- Carries a projector that stands upright in front of a treadmill and throws step marks onto the belt. Its tilt must be adjustable by about 2 degrees either way, by hand.
- Projector: 5.7 kg, 378 wide, 112 deep, with four M4 threads in its flat back, 150 apart both ways. Its centre of mass is about 90 above the middle of that pattern.
- Fixed bracket behind it: two upright side faces, 290 apart outside, each with two M6 threads, 100 above and 100 below the pattern's middle and 40 behind the projector's back.
- The lower threads take clamping knobs, the upper ones plain screws.
- Nothing should show beside the projector from the front.
- The frame shakes with each step.
- 100 a year.

The fixed bracket's side faces suggest a U that slips over them. I fold it from 4 mm 5052 sheet, which takes the bends at an inner radius of its own thickness. It is 291 inside and 299 outside, so it hides behind the 378 of the projector. At 290 inside it would have no play over the bracket's 290, and with paint and the tolerance of the bends it could jam instead of slipping on. The screws and knobs draw each side in by the half millimetre.

The web is 250 high and has four 4.5 holes for the projector. The sides reach 60 back, which leaves 20 mm of sheet behind the screws' centres.

The upper screws pass through round 6.6 holes and are the tilt axis. The knobs, 200 lower, run in slots 7 wide with 16 between their end centres. That allows 8 mm either way, or 2.3 degrees.

The weight, 56 N at about 96 in front of the screws, makes 5.4 N m. Over 200 mm that is only 27 N on the knobs, so hand clamping is enough.

The model, in build123d:

```python
"""Projector yoke."""

from build123d import *

PROJECTOR_DEPTH = 112
PROJECTOR_Y = 2140
YOKE_HALF = 149.5  # half a millimetre of play a side over the fixed bracket's 290
YOKE_T = 4
YOKE_H = 250
YOKE_PIN_Y = 2292
YOKE_PIN = 100
PROJECTOR_SCREWS = [(x, z) for x in (-75, 75) for z in (-75, 75)]
AFT = (0, -1, 0)
RIGHT = (1, 0, 0)
UNDER = (Align.CENTER, Align.CENTER, Align.MAX)
CLEAR = {3: 3.4, 4: 4.5, 5: 5.5, 6: 6.6, 8: 9, 10: 11, 12: 13.5}


def facing(point, way):
    """A place whose z points along way: a screw's head looks that way."""
    return Plane(origin=point, z_dir=way).location


def holes(d, depth, way, points):
    """Holes that enter at these points, on a face that looks along way."""
    with Locations(*[facing(p, way) for p in points]):
        Cylinder(d / 2, depth, align=UNDER, mode=Mode.SUBTRACT)


def outline(points, radius=0):
    """A face through (u, v) or (u, v, corner radius); radius holds for the corners that name none."""
    with BuildSketch() as shape:
        area = sum(a[0] * b[1] - a[1] * b[0] for a, b in zip(points, [*points[1:], points[0]]))
        Polygon(*[p[:2] for p in (points if area > 0 else points[::-1])], align=None)
        for p in points:
            if r := (p[2] if len(p) > 2 else radius):
                fillet(shape.vertices().sort_by_distance((p[0], p[1], 0))[0], r)
    return shape.sketch


def folded(points, t, r=None):
    """The section of a sheet, bent square at an inner radius of its thickness, or r; points run along its outer face, turning left."""
    r = r or t
    ways = [(Vector(*b) - Vector(*a)).normalized() for a, b in zip(points, points[1:])]
    normals = [Vector(-w.Y, w.X) for w in ways]
    shifts = [normals[0], *(a + b for a, b in zip(normals, normals[1:])), normals[-1]]
    bent = [0 < k < len(points) - 1 for k in range(len(points))]
    outer = [(*p, (r + t) * b) for p, b in zip(points, bent)]
    inner = [(p[0] + t * s.X, p[1] + t * s.Y, r * b) for p, s, b in zip(points, shifts, bent)]
    return outline(outer + inner[::-1])


PROJECTOR_BACK = PROJECTOR_Y + PROJECTOR_DEPTH

pin = YOKE_PIN_Y - PROJECTOR_BACK
with BuildPart() as yoke:
    extrude(folded([(-YOKE_HALF, pin + 20), (-YOKE_HALF, 0), (YOKE_HALF, 0), (YOKE_HALF, pin + 20)], YOKE_T), YOKE_H / 2, both=True)
    holes(CLEAR[4], YOKE_T, AFT, [(x, 0, z) for x, z in PROJECTOR_SCREWS])
    holes(CLEAR[6], 2 * YOKE_HALF, RIGHT, [(YOKE_HALF, pin, YOKE_PIN)])
    with BuildSketch(Plane.YZ):
        with Locations((pin, -YOKE_PIN)):
            SlotCenterToCenter(16, 7)
    extrude(amount=YOKE_HALF, both=True, mode=Mode.SUBTRACT)

result = yoke.part
```
